Each of two spray arms swings on its own upright shaft, driven by a gear. Design that shaft, ten a year, one drawing for both sides.

Zero is the inner face of the lower of two plates, 47 mm apart. In each plate a sealed 6900 bearing (10 x 22 x 6 mm) sits flush with the inner face. Their inner rings turn with the shaft, their outer rings stand still and slide endways in the plates, and 0.3 mm of end float is wanted.

Gear and arm both have 12 mm bores and are cross-drilled for 3 mm spring pins, at 14.5 mm and 32 mm. Both pins lie square to the arm. On one side a sensor above the upper plate reads a magnet, 6 mm across and 3 mm thick, in the shaft's top end.

The gear brings up to 4 N m. A branch stub can bend the arm upward or downward with 16 N m. Lime and water get in.

Bending rules here, not torque. The bearings' centres are 53 mm apart, so 16 N m puts about 300 N on each. At the arm, 35 mm from the lower one, the moment is 10.6 N m. In a 12 mm shaft that is 62 MPa. The pin's hole hardly weakens it, because a pin square to the arm lies along the neutral axis. At 4 N m each pin is sheared by 4,000 / 12 = 333 N at two places, a small load for a 3 mm spring pin.

I use bright 12 mm stainless 303 bar, eased to 11.97 mm so that gear and arm slip on. Journals 6 mm long and 10.01 mm across are turned at both ends for a light press in the bearings. Their shoulders are 46.7 mm apart, which gives the float; the whole shaft is 58.7 mm long.

The top end has a 6.1 mm pocket, 3 mm deep, to glue the magnet in. Both shafts get it, so one drawing serves, and 2 mm of wall remain round it.

The part in CadQuery (millimetres):

```python
"""Arm shaft, top end up. z = 0 is its mid-length, 23.35 mm above the lower plate's inner face.

HEAD_Z, GEAR_Z, ARM_Z and ARM_SHAFT_Z are heights above the ground.
"""

import cadquery as cq

B6900 = (10, 13.8, 22, 6)
FIT = 0.03  # taken off a shaft that slips into its bore
SEAT = 0.01
END_FLOAT = 0.3
MAGNET = (6, 3)
GLUE = 0.1  # play of a cemented socket
HEAD_Z = 244
HEAD_GAP = 47
GEAR_L = 17
GEAR_PIN_Z = 13.5
IDLER_BUSH_FLANGE = (15, 1)
GEAR_Z = HEAD_Z + IDLER_BUSH_FLANGE[1]
ARM_SHAFT_D = 12
ROOT_H = 28
ARM_Z = GEAR_Z + GEAR_L + ROOT_H / 2


def journal(bearing, d, shoulder):
    """A shaft's end, from its tip back: chamfer, bearing seat, shoulder."""
    r, tip = (bearing[0] + SEAT) / 2, shoulder + bearing[3]
    return [(r - 0.5, tip), (r, tip - 0.5), (r, shoulder), (d / 2 - 0.3, shoulder), (d / 2, shoulder - 0.3)]


ARM_SHOULDER = (HEAD_GAP - END_FLOAT) / 2
ARM_SHAFT_END = journal(B6900, ARM_SHAFT_D - FIT, ARM_SHOULDER)
ARM_SHAFT_Z = HEAD_Z + ARM_SHOULDER
ARM_SHAFT_HOLES = [(0, z - ARM_SHAFT_Z) for z in (GEAR_Z + GEAR_PIN_Z, ARM_Z)]

half = [(0, ARM_SHAFT_END[0][1]), *ARM_SHAFT_END]
shaft = (
    cq.Workplane("XZ")
    .polyline(half + [(r, -z) for r, z in reversed(half)])
    .close()
    .revolve(360, (0, 0, 0), (0, 1, 0))
    .faces(">Z")
    .workplane(origin=(0, 0, 0))
    .hole(MAGNET[0] + GLUE, MAGNET[1])
)
cross_holes = cq.Workplane("YZ").pushPoints(ARM_SHAFT_HOLES).circle(3 / 2).extrude(ARM_SHAFT_D / 2, both=True)

result = shaft.cut(cross_holes)
```
